Datum: the saw spindle's axis, looking at the head from the front. This part joins the spindle's housing to the head's two upright columns.

The columns are steel tubes 80 wide with corners of radius 15, centred at 150 left and right. They begin 40 above the axis, and the part is fixed to their front faces. A cover sheet on the columns begins at 380. Four guard posts, 25 across, will be welded on the front at 50 left and right, 160 and 340 up.

The housing has a barrel of 159.9 that passes through to the rear, and a 210 flange in front, milled flat 95 below the axis, with six M10 screws on a 188 circle, two of them level with the axis. Belts pull the spindle upward with about 3 kN, 115 in front of this part's front face, and the blade adds 1 kN at 225.

The stone passes 110 below the axis, so nothing may reach that low. Spray and slurry. Sixty a year.

The stone decides the lower edge and the columns decide the upper part, so this is a flat plate with two widths. It is laser-cut from 20 mm S235, which welds to the columns and gives the M10 screws two diameters of thread. The barrel has only 0.1 of play in the 160 bore, and laser cutting holds no more than a few tenths at this thickness. So the bore is cut at 154 and bored to 160 after welding, and in the same setting the flange's seat is skimmed square to it, by 0.5 at most.

The upper part is 340 wide, from 40 to 380 above the axis. It overlaps each column by 60. Of the 20 left beside it, 15 is the tube's rounded corner, so the weld has 5 of flat face: enough for a fillet with legs of 5.

Round the 160 bore the plate narrows to 224. A full circle of that size would reach 112 down, too low, so the underside is a flat 80 wide at 100 below the axis, joined to the sides by 72 radii. That leaves 10 above the stone and 20 of steel under the bore.

Beside the bore each side is 32 wide, less a 10 hole, and at least 19.5 thick after the skim: 4000 / (2 x 22 x 19.5) = 4.7 MPa in direct compression. The spindle also tips the plate, and that governs: 3000 x 125 + 1000 x 235 = 610000 N mm about the plate's middle. If the two sides carried all of it alone, they would see 610000 / (2 x 22 x 19.5² / 6) = 219 MPa, against a yield of 225 for S235 of this thickness. That margin is thin, but the bolted housing flange bends with them and takes a share.

The model, in build123d:

```python
"""Headstock."""

import math
from build123d import *

def grid(xs, ys):
    return [(x, y) for x in xs for y in ys]


def both(a):
    return (-a, a)


def circle(d, count, start=0, middle=(0, 0)):
    turns = [math.radians(start + 360 * k / count) for k in range(count)]
    return [(middle[0] + d / 2 * math.cos(t), middle[1] + d / 2 * math.sin(t)) for t in turns]


Z_BLOCKS = grid(both(150), (-305, -25))
COLUMN = (80, 120, 10)
COLUMN_LOW = 40
SLIDE_W = 2 * Z_BLOCKS[-1][0] + COLUMN[0]
SLIDE_PLATE = 20
HEADSTOCK_H = 380
HEADSTOCK_R = 112
BELLY_DROP, BELLY_FLAT = 100, 80  # depth and width of the flat under the spindle, which passes over the stone
QUILL_D = 160
QUILL_SCREWS = circle(188, 6)


def outline(points):
    """A face through corners (x, y), or (x, y, radius) where they are rounded."""
    path = []
    for k, p in enumerate(points):
        here, before, after = (Vector(*q[:2]) for q in (p, points[k - 1], points[(k + 1) % len(points)]))
        if len(p) == 2:
            path.append([here])
            continue
        a, b = (before - here).normalized(), (after - here).normalized()
        half = math.radians(a.get_angle(b)) / 2
        leg = p[2] / math.tan(half)
        path.append([here + a * leg, here + (a + b).normalized() * (p[2] / math.sin(half) - p[2]), here + b * leg])
    edges = []
    for corner, following in zip(path, path[1:] + path[:1]):
        if len(corner) == 3:
            edges.append(Edge.make_three_point_arc(*corner))
        edges.append(Edge.make_line(corner[-1], following[0]))
    face = Face(Wire(edges))
    return face if face.normal_at().Z > 0 else -face


def oblong(x0, x1, y0, y1):
    return outline([(x0, y0), (x1, y0), (x1, y1), (x0, y1)])


def cut_circles(points, d):
    with Locations(*points):
        Circle(d / 2, mode=Mode.SUBTRACT)


def belly(half, top, drop=BELLY_DROP):
    """The head's underside about the spindle's axis: two upright sides that are rounded into the flat."""
    r = half - BELLY_FLAT / 2
    return outline([(-half, top), (-half, -drop, r), (half, -drop, r), (half, top)])


x = SLIDE_W / 2 - 20
with BuildPart() as plate:
    with BuildSketch(Plane.XZ):
        add(oblong(-x, x, COLUMN_LOW, HEADSTOCK_H))
        Circle(HEADSTOCK_R)
        add(oblong(-x, x, 0, HEADSTOCK_H), mode=Mode.INTERSECT)
        add(belly(HEADSTOCK_R, 0))
        Circle(QUILL_D / 2, mode=Mode.SUBTRACT)
        cut_circles(QUILL_SCREWS, 10)  # M10
    extrude(amount=SLIDE_PLATE)

result = plate.part
```
